A survey drone's tailplane sits between two booms whose fittings leave 1,660 mm, and its upper face needs a cover. The section has a constant chord of 370 mm, rises about 23 mm above the chord plane and runs straight from 141 mm behind the leading edge; the elevator hinges 290 mm behind that edge, and its servos are reached from below. A tube inside takes the bending, while ribs at the ends and at 140 and 420 mm to each side of the middle, with stringers at most 63 mm apart, or 98 mm over the servos, support the cover against roughly 0.3 kPa of air load in sun and rain; 40 covers a year.

Nothing opens through this face and its section never changes, so it can be one piece from boom to boom with no joint to fill. I form it from ABS sheet, 1.2 mm thick, and paint it outside, because bare ABS turns brittle in the sun. At 0.3 kPa over the 98 mm bay its stress is about 1 MPa, so handling sets the thickness and not air load.

The face is curved over its first 141 mm and flat behind. It is about 24 mm high, open below, and comes off a simple tool without undercuts.

The length is 1,659 mm, which leaves 0.5 mm at each boom. The rear edge is straight and ends on the elevator's hinge line at 290 mm. The front edge stops 0.08 mm above the chord plane, to leave room for glue to the lower face.

The model, in FreeCAD:

```python
"""Upper stabilizer skin."""

import FreeCAD as App
import Part
from FreeCAD import Vector

SKIN = 1.2
RIM = 0.08  # half the bond line between two half shells
GAP = 1.0  # half of it is left at each boom
OVERRUN, SKIRT = 20, 6  # how far a shell's inside runs on past its ends and its parting
TAIL_FOIL = (0.165, 0.38, 0.09)
STAB_CHORD = 370
STAB_HALF = 830
TAIL_HINGE = 80


def block(x0, x1, y0, y1, z0, z1):
    return Part.makeBox(x1 - x0, y1 - y0, z1 - z0, Vector(x0, y0, z0))


def solve(f, low, high):
    """Where the rising function f passes zero."""
    for _ in range(40):
        low, high = ((low + high) / 2, high) if f((low + high) / 2) < 0 else (low, (low + high) / 2)
    return (low + high) / 2


def ordinate(shape, u):
    nose, flat, slope = shape
    if u >= flat:
        return slope * (1 - u)
    mean, end = (slope * (1 - flat) - nose * flat**0.5) / flat, -slope - nose / (2 * flat**0.5)
    return nose * u**0.5 + (2 * mean - end) * u + (end - mean) / flat * u * u


def tangent_arc(a, way, b):
    """The arc that leaves a along the unit vector way and ends at b."""
    chord = b - a
    half = way + chord / chord.Length
    middle = a + half * (chord.Length / half.Length**2)
    return Part.Arc(a, middle, b).toShape()


def two_arcs(a, way_a, b, way_b):
    reach = solve(lambda d: 2 * d - (b - a - (way_a + way_b) * d).Length, 0, (b - a).Length)
    joint = (a + b + (way_a - way_b) * reach) * 0.5
    way = (b - a - (way_a + way_b) * reach).normalize()
    return tangent_arc(a, way_a, joint), tangent_arc(joint, way, b)


def foil(shape, chord, out):
    """The upper half of a section in (y, z), `out` from the skin's inside: the nose in tangent arcs, then the straight run to the trailing edge."""

    def raw(t):
        u = shape[1] * t * t
        return Vector(0, chord * u, chord * ordinate(shape, u))

    def knot(t):
        way = (raw(t + 1e-6) - raw(t - 1e-6)).normalize() if t else Vector(0, 0, 1)
        return raw(t) + Vector(0, -way.z, way.y) * out, way

    knots = [knot(t) for t in (0, 0.15, 0.35, 0.62, 1)]
    arcs = [arc for a, b in zip(knots, knots[1:]) for arc in two_arcs(*a, *b)]
    head, end = knots[0][0], knots[-1][0]
    tail = end + Vector(0, chord, 0) - raw(1)
    run = Part.makePolygon([end, tail, Vector(0, tail.y, -SKIRT), Vector(0, head.y, -SKIRT), head])
    return Part.Face(Part.Wire(arcs + run.Edges))


def half_wing(shape, x0, x1, chord, out):
    """The upper side of a panel, run on past its ends and its parting."""
    section = foil(shape, chord, out)
    section.translate(Vector(x0 - OVERRUN, 0, 0))
    return section.extrude(Vector(x1 - x0 + 2 * OVERRUN, 0, 0))


x0, x1 = GAP / 2 - STAB_HALF, STAB_HALF - GAP / 2
skin = half_wing(TAIL_FOIL, x0, x1, STAB_CHORD, SKIN)
skin = skin.common(block(x0, x1, -10, STAB_CHORD - TAIL_HINGE, RIM, 100))
result = skin.cut(half_wing(TAIL_FOIL, x0, x1, STAB_CHORD, 0))
Part.show(result)
```
